This wall joins a robot's hand to its forearm. Datum: the elbow axis, which is square to the wall; positions are (ahead, down) in mm.

The hand has an upper and a lower finger plate, both 2 thick. Their facing sides are at 19 and 35 down. Each has a slot for this wall, 8.15 long and 2.25 wide, with its middle 20 ahead. Two posts, 16 long and screwed between the finger plates, hold these against the wall. The forearm holds the wall by two M2 hexagonal posts, 4 across flats, at (21, 22) and (17.5, 31.8).

If the hand is blocked, the elbow servo's full 0.2 N m goes through those two posts. The robot is used indoors. We need 400 a year.

The two posts are √(3.5² + 9.8²) = 10.4 mm apart, so a blocked hand loads each with 0.2 / 0.0104 = 19 N in the plane of the wall. On a 2 mm screw in 2 mm sheet that's 4.8 MPa, well within cast acrylic, and a laser cuts the shape.

The wall is 16 mm high, which is the distance between the finger plates, and runs from 13.8 to 33 mm ahead. That length gives it long shoulders on both finger plates, so the hand can't rock. The 8 mm tabs are flush with the finger plates' outer sides and chamfered at the corners.

The two holes are 2.2 mm. Their centres are at least 3 mm from an edge, so the posts seat on the wall with their whole end face.

The part in build123d (millimetres):

```python
"""Wrist plate."""

from build123d import *

T = 2  # cast acrylic sheet, within 0.16
TAB_LEAD_IN = 0.5
M2_CLEAR = 2.2
HAND_POST = 16
WRIST_POSTS = [(21, 22), (17.5, 31.8)]
FINGER_TOP = 19  # underside of the upper finger plate
WRIST_SPAN = (13.8, 33)
WRIST_TAB = (20, 8)


def outline(points):
    """A face through (x, y) or (x, y, corner radius) points."""
    if sum(a[0] * b[1] - b[0] * a[1] for a, b in zip(points, [*points[1:], points[0]])) < 0:
        points = points[::-1]
    face = Face(Wire.make_polygon([p[:2] for p in points]))
    for x, y, radius in (p for p in points if len(p) > 2 and p[2]):
        face = face.fillet_2d(radius, [face.vertices().sort_by_distance((x, y, 0))[0]])
    return face


def both_sides(half):
    return [*half, *((-p[0], *p[1:]) for p in half[::-1])]


def holes(diameter, *spots):
    with Locations(*spots):
        Circle(diameter / 2, mode=Mode.SUBTRACT)


def tabs(at, length, across, angle=0):
    """A tab with chamfered corners on each of two opposite edges that lie `across` apart."""
    x, y = length / 2, across / 2 + T
    with Locations(at):
        add(outline(both_sides([(x - TAB_LEAD_IN, -y), (x, TAB_LEAD_IN - y), (x, y - TAB_LEAD_IN), (x - TAB_LEAD_IN, y)])), rotation=angle)


tab = WRIST_TAB
screws = WRIST_POSTS

with BuildPart() as plate:
    with BuildSketch():
        with Locations((sum(WRIST_SPAN) / 2, FINGER_TOP + HAND_POST / 2)):
            Rectangle(WRIST_SPAN[1] - WRIST_SPAN[0], HAND_POST)
        tabs((tab[0], FINGER_TOP + HAND_POST / 2), tab[1], HAND_POST)
        for at in screws:
            holes(M2_CLEAR, at)
    extrude(amount=T)

result = plate.part
```
